This part takes 1 A from a transformer's winding to a meter wire clamped under either of its ends. Datum in mm: z = 0 top face, y = 0 middle, x = 0 centreline.

- At each end a spring's sole lies on top, 8 wide from y 3.5 to 11, then a tongue 2.9 wide to y 15.5.
- The spring's leg, at y 14.1 to 14.8 when shut and about 12.9 on a 4 mm² wire, has a window 3.2 wide whose lower edge rests at z −1 when shut. The end must pass through it.
- The spring presses a wire up against the underside with as much as 42 N; the wire must resist a 60 N pull.
- The carrier's slot is 31 long and 1 high at its mouth.
- A 0.63 mm copper lead is soldered on at x 8 to 9, past a web at x 4.2 to 5.4 with an opening at y ±3.
- Yearly need: 100,000.

Solder, low contact resistance and a flat shape lead to stamped copper ETP, 1 mm thick and tinned.

The body is 8 mm wide and 22 long, under the springs' soles. Beyond it, tongues 2.9 mm wide pass through the 3.2 mm windows and end at y ±15.5. Two serrations under each tongue, 0.2 mm deep and at right angles to the wire, key it against the pull.

A 4 mm tag runs through the web's opening to x 10.5. Its 1.5 mm hole at x 8.5 takes the lead. The copper beside the hole is 2.5 mm², which is ample for 1 A.

The tongue's root is the weak section. Alone it would see 42 × 1.9 / (2.9 × 1² / 6) = 165 MPa on a 4 mm² wire. The spring's steel tongue on top shares that load, but the strip should still be hard-rolled and the bend tested.

The model, in OpenSCAD:

```openscad
// Current bar. Serrations under its tongues key the wires.

$fn = 96;

BAR_T = 1;
BAR_W = 8;
BAR_L = 31;
BAR_BODY_L = 22;
TONGUE_W = 2.9;
BAR_R = 0.5;
SERRATIONS = [12, 14];
SERRATION_L = 1.4;
SERRATION_W = 0.5;
SERRATION_DEPTH = 0.2;
TAG_W = 4;
TAG_END = 10.5;
TAG_HOLE_X = 8.5;
TAG_HOLE_D = 1.5;

eps = 0.01;

// Corners of the current bar: a tongue at each end, the solder tag toward +x.
half = [
    [TAG_END, TAG_W / 2],
    [BAR_W / 2, TAG_W / 2],
    [BAR_W / 2, BAR_BODY_L / 2],
    [TONGUE_W / 2, BAR_BODY_L / 2],
    [TONGUE_W / 2, BAR_L / 2],
    [-TONGUE_W / 2, BAR_L / 2],
    [-TONGUE_W / 2, BAR_BODY_L / 2],
    [-BAR_W / 2, BAR_BODY_L / 2]
];
bar_outline = concat(half, [for (i = [len(half) - 1 : -1 : 0]) [half[i][0], -half[i][1]]]);

module blank() {
    difference() {
        // Rounds the outer and the inner corners
        offset(r = -BAR_R) offset(r = 2 * BAR_R) offset(delta = -BAR_R)
            polygon(bar_outline);
        translate([TAG_HOLE_X, 0])
            circle(d = TAG_HOLE_D);
    }
}

difference() {
    translate([0, 0, -BAR_T])
        linear_extrude(BAR_T)
            blank();
    for (y = SERRATIONS, end = [-1, 1])
        translate([-SERRATION_L / 2, end * y - SERRATION_W / 2, -BAR_T - eps])
            cube([SERRATION_L, SERRATION_W, SERRATION_DEPTH + eps]);
}
```
